Please design the swinging arm that carries one road wheel of a small tracked robot. Take the pivot as origin, y rearward and z up, in mm. A hub with a 20.07 press seat goes in at the pivot. The wheel's axle has a 9.98 seat at (55, -85) and is clamped by an M8 nut. The damper's lower eye turns on a sleeve with a 7.95 spigot at (38, -43), bolted through with M5.

Sideways, from the arm's inner face, the damper's middle lies 9.8 inboard and the wheel's middle 47.7 outboard. The wheel's flank begins 15.7 outboard.

The arm swings from 5 degrees below this position to 30 above. At the top, against the damper's stop, it takes 530 N up at the wheel and 850 N from the damper. Mud, water and stones. Ten per robot, so 1000 a year.

Wheel and damper push on opposite sides of the arm, so twist decides its section. Measured from the middle of a 12.7 mm plate, it is at most 530 × 41.4 + 850 × 16.2 = 36 N m. In the narrowest neck, about 20 mm wide, that makes some 48 MPa of shear, well under half of what 6061-T6 bears before it yields. The plate also leaves 3 mm to the wheel.

The outline is a neck from the pivot to a knee at (12, -28), then a solid triangle out to axle and eye. The damper's force thus reaches the wheel directly, and the neck carries the remainder. A 12 mm fillet eases the inner corner. Rounds of 15, 11 and 9 mm radius leave at least 5 mm of metal round each hole.

The flat shape is laser-cut. The 20, 10 and 8 mm holes are then machined in one set-up, because a press fit and two close seats need true, parallel bores. Anodising protects the rest.

The part in OpenSCAD (millimetres):

```openscad
// Trailing arm, drawn flat about its pivot: x is the brief's y (rearward), y is its z (up), and z runs sideways through the plate.

$fn = 96;

WHEEL_BEARING = [10, 26, 8, 15.1];  // 6000-2RS C3: bore, outside, width, inner ring
ARM_T = 12.7;
// from the pivot
ARM_AXLE = [55, -85];
ARM_KNEE = [12, -28];
ARM_EYE = [38, -43];
HUB_SEAT = 20;
JOURNAL = 8;

eps = 0.01;

// The face inside a taut band round the circles [centre, radius].
module band(circles) {
    hull()
        for (c = circles)
            translate(c[0]) circle(r = c[1]);
}

module arm_face() {
    pivot = [[0, 0], 15];
    knee = [ARM_KNEE, 9];
    axle = [ARM_AXLE, 11];
    eye = [ARM_EYE, 9];

    // 12 mm fillet in the inner corner at the knee
    offset(r = -12) offset(delta = 12)
        union() {
            band([pivot, knee]);
            band([knee, axle, eye]);
        }
}

module hole(d, at = [0, 0]) {
    translate([at[0], at[1], -eps])
        cylinder(d = d, h = ARM_T + 2 * eps);
}

difference() {
    linear_extrude(height = ARM_T) arm_face();
    hole(HUB_SEAT);
    hole(WHEEL_BEARING[0], ARM_AXLE);
    hole(JOURNAL, ARM_EYE);
}
```
